One brake lever works two wheels through a balance bar inside a post. Design the frame that holds the bar and cable ends; 30 a year.

Zero is on the post's axis, level with the middle of a window in its front wall. The post is 54 square with 2 walls. The window is 41 wide and 62 high, with 3.5 corners, and has flush M4 nuts 38 above and below its middle. Two 3.5 leads pass 17 behind the axis. A tube that slides over the post comes down to 51 above zero.

All wires lie in the plane of the axis: the main one from above in the middle, the wheels' two from below, 12 to each side. Their ferrules are 5.2 across and 8 long. The bar is 34 wide, 16 deep and 10 high. It rests 7 below zero, rises 5.5 and rocks 20 degrees each way. The main wire's tail hangs below it.

The main wire pulls 250 N, each wheel wire 125 N. Cables must be fitted and serviced from the front, without sharp bends. A separate lid closes the front.

Threading three stiff housings inside a post would kink them, so I make a tray that goes in empty. Its seats are 6 wide and open to the front: each housing is drawn out, wired, and laid back in.

Two bridges, 13 thick, stop the housings, with 35.4 between them for the bar to rise and rock. The seats are 8 deep, and 2.5 slots lead the wires on. A 3 mm rear cheek guides the bar with 0.4 play and ends 11.4 behind the axis, clear of the leads.

The housings press the bridges together. For the upper one, counting only the material behind the seat, 250 N x 36.4 / 4 / 237 mm³ = 9.6 MPa, low for PA12.

The body is 40.4 x 61.4, so it slips through the window. A flange of 50 x 88 x 3 takes the two M4 screws. It ends 44 up, below the sliding tube, and its edge is bevelled so that it forms no ledge there. Open slots and pilots for the lid's screws come straight from the powder print.

CAD program (FreeCAD, mm):

```python
"""Splitter frame. The origin lies on the post's axis. It goes in empty: the housings come out of the window through the gap before the bridges,
take their wires, and are drawn back and laid in their seats. A finger and the key reach all of it from the front."""

import FreeCAD as App
import Part
from FreeCAD import Vector

POST = 54
SPLITTER_W = 40.4
SPLITTER_H = 61.4
SPLITTER_R = 3.2
SPLITTER_FLANGE, SPLITTER_SCREW_Z, SPLITTER_WALL, CHEEK_T = (50, 88, 3), 38, 2, 3  # the flange is bevelled, so that it is no ledge under the tube that slides over the post
BRIDGE_T = 13  # the lower bridge stops the wheels' housings and the upper the main one, in seats that open to the front
SPLITTER_LID_SCREW_X = 6
SPLITTER_LID_GRIP = 10
BALANCE = (34, 16, 10)
BALANCE_ARM = 12
BALANCE_PLAY = 0.4
FERRULE_L = 8
FERRULE_SEAT = 6
WIRE_HOLE = 2.5
PILOT = {2.2: 1.7, 2.9: 2.3}  # for thread-forming screws in PA12
Y = Vector(0, 1, 0)
SIDES = (1, -1)

SPLITTER_NUTS = [Vector(0, POST / 2, side * SPLITTER_SCREW_Z) for side in SIDES]
SPLITTER_INSIDE, SPLITTER_ROOM, SPLITTER_CHEEK = SPLITTER_W - 2 * SPLITTER_WALL, SPLITTER_H - 2 * BRIDGE_T, BALANCE[1] / 2 + BALANCE_PLAY
SPLITTER_LID_SCREWS = [Vector(side * SPLITTER_LID_SCREW_X, FERRULE_SEAT / 2 + SPLITTER_LID_GRIP, side * (SPLITTER_H - BRIDGE_T) / 2) for side in SIDES]


def block(wide, deep, high, y):
    """A box centred on x and z that runs forward from y."""
    return Part.makeBox(wide, deep, high, Vector(-wide / 2, y, -high / 2))


def rounded_block(wide, deep, high, y, radius, bevel, bevel_y):
    """A block with round corners, bevelled around its face at bevel_y."""
    solid = block(wide, deep, high, y)
    corners = [e for e in solid.Edges if abs(e.CenterOfMass.y - (y + deep / 2)) < 0.01]
    solid = solid.makeFillet(radius, corners)
    rim = [e for e in solid.Edges if abs(e.CenterOfMass.y - bevel_y) < 0.01]
    return solid.makeChamfer(bevel, rim)


def open_slots(places, width, z, length):
    """Round-ended slots from the wires' plane to the bridges' front."""
    r = width / 2
    slots = []
    for x in places:
        left, right = Vector(x - r, 0, z), Vector(x + r, 0, z)
        end = Part.Arc(left, Vector(x, -r, z), right).toShape()
        sides = Part.makePolygon([right, right + Y * FERRULE_SEAT, left + Y * FERRULE_SEAT, left])
        slots.append(Part.Face(Part.Wire([end] + sides.Edges)).extrude(Vector(0, 0, length)))
    return slots


(wide, high, thick), ends = SPLITTER_FLANGE, SPLITTER_H / 2
flange = rounded_block(wide, thick, high, POST / 2, 6, 2, POST / 2 + thick)
# bridges and rear cheek
rear = -SPLITTER_CHEEK - CHEEK_T
bridges = rounded_block(SPLITTER_W, FERRULE_SEAT / 2 - rear, SPLITTER_H, rear, SPLITTER_R, 1, rear)
walls = block(SPLITTER_W, POST / 2, SPLITTER_H - 2 * SPLITTER_R, 0)  # side walls
frame = bridges.fuse(walls).fuse(flange).removeSplitter()

for y, room in ((FERRULE_SEAT / 2, SPLITTER_H), (-SPLITTER_CHEEK, SPLITTER_ROOM)):
    frame = frame.cut(block(SPLITTER_INSIDE, POST, room, y))

for seats, wires, way in (((-BALANCE_ARM, BALANCE_ARM), (-BALANCE_ARM, 0, BALANCE_ARM), 1), ((0,), (0,), -1)):  # the main wire's tail hangs in the lower bridge
    for slot in open_slots(seats, FERRULE_SEAT, -way * ends, way * FERRULE_L):
        frame = frame.cut(slot)
    for slot in open_slots(wires, WIRE_HOLE, -way * ends, way * BRIDGE_T):
        frame = frame.cut(slot)

for at in SPLITTER_NUTS:
    frame = frame.cut(Part.makeCylinder(4.5 / 2, 3 * thick, at - Y * thick, Y))
depth = SPLITTER_LID_GRIP + 11
for at in SPLITTER_LID_SCREWS:
    frame = frame.cut(Part.makeCylinder(PILOT[2.9] / 2, depth, at - Y * depth, Y))

result = frame.removeSplitter()
Part.show(result)
```
